This is the bent front of a robot's welding torch, through which current, gas and wire reach the nozzle. Datum: the mouth of the clamp that holds it, on the torch's axis.

- The clamp's bore is 14.06 mm and 39 mm deep. At its floor, an O-ring of 9 × 1.5 mm seals against the neck's end.
- A 3 mm pin, 18 mm inside the mouth on the side away from the nozzle, reaches 0.8 mm into the bore and must set the neck's angle.
- The gas diffuser has a male M10 × 1 thread that reaches 12 mm in. Its shoulder sits 41 mm forward and 60 mm down, facing 72° below forward.
- An insulating sleeve of 14 mm bore covers the free part.
- Current 250 A.
- A knock of 150 N may strike the nozzle's end, 80 mm beyond the shoulder.
- A bent neck is replaced; 1,500 a year go into new torches.

Copper tube of 14 × 2.5 mm does the three jobs at once. Its section of 90 mm² carries 250 A at 2.8 A/mm², and its 9 mm bore passes gas and wire and is also the core size for M10 × 1, which is tapped 14 mm deep.

The worst knock acts 151 mm from the clamp's mouth: 150 × 0.151 = 23 N m on a section modulus of 223 mm³, about 100 MPa. Half-hard copper bears that; annealed tube would bend.

One bend of 72° joins the two straight ends. Its centre-line radius of 28 mm, twice the diameter, is close to the largest that still starts in front of the clamp.

A keyway 0.9 mm deep runs from the rear end to just past the pin, so that the neck pushes straight in. It is shallow enough to leave the end face whole under the O-ring.

The part in FreeCAD (millimetres):

```python
"""Torch neck. x runs forward along the torch's axis, z up; the clamp's mouth is at x = 50."""

import FreeCAD as App
import Part
from FreeCAD import Vector

SNUG = 0.02
NECK_KEY = (3, 10)
NECK_KEY_Z = 32
NECK_KEYWAY = 0.9
NECK_D = 14
NECK_BEND = 72
NECK_R = 28
NECK_IN = 51
NECK_OUT = 43
NECK_START, NECK_WALL, NECK_M, NECK_TAP = 11, 2.5, 10, 14

X, Y, Z = Vector(1, 0, 0), Vector(0, 1, 0), Vector(0, 0, 1)

NECK_END = (
    App.Placement(Vector(NECK_IN, 0, -NECK_R), App.Rotation(Y, NECK_BEND))
    * App.Placement(Vector(NECK_OUT, 0, NECK_R), App.Rotation(Y, 90))
)


def bent_rod(start, r):
    centre = Vector(NECK_IN, 0, -NECK_R)
    disc = Part.Face(Part.Wire(Part.makeCircle(r, Vector(start, 0, 0), X)))
    straight = disc.extrude(X * (NECK_IN - start))
    disc = disc.translated(X * (NECK_IN - start))
    bend = disc.revolve(centre, Y, NECK_BEND)
    outlet = disc.rotated(centre, Y, NECK_BEND).extrude(NECK_END.Rotation.multVec(Z) * NECK_OUT)
    return straight.multiFuse([bend, outlet]).removeSplitter()


def bent_tube(start, inner, outer):
    return bent_rod(start, outer).cut(bent_rod(start, inner))


neck = bent_tube(NECK_START, NECK_D / 2 - NECK_WALL, NECK_D / 2)

tap = Part.makeCylinder(NECK_M / 2, NECK_TAP, Vector(0, 0, -NECK_TAP))
neck = neck.cut(tap.transformed(NECK_END.toMatrix()))

# keyway, open at the start of the neck and round at its far end
key_r = (NECK_KEY[0] + SNUG) / 2
key_x = NECK_KEY_Z + 1
key_z = NECK_D / 2 - NECK_KEYWAY
a = Vector(NECK_START, -key_r, key_z)
b = Vector(key_x, -key_r, key_z)
c = Vector(key_x, key_r, key_z)
d = Vector(NECK_START, key_r, key_z)
slot = Part.Wire([
    Part.LineSegment(a, b).toShape(),
    Part.Arc(b, Vector(key_x + key_r, 0, key_z), c).toShape(),
    Part.LineSegment(c, d).toShape(),
    Part.LineSegment(d, a).toShape(),
])
neck = neck.cut(Part.Face(slot).extrude(Z * (NECK_KEYWAY + 1)))

result = neck.removeSplitter()
Part.show(result)
```
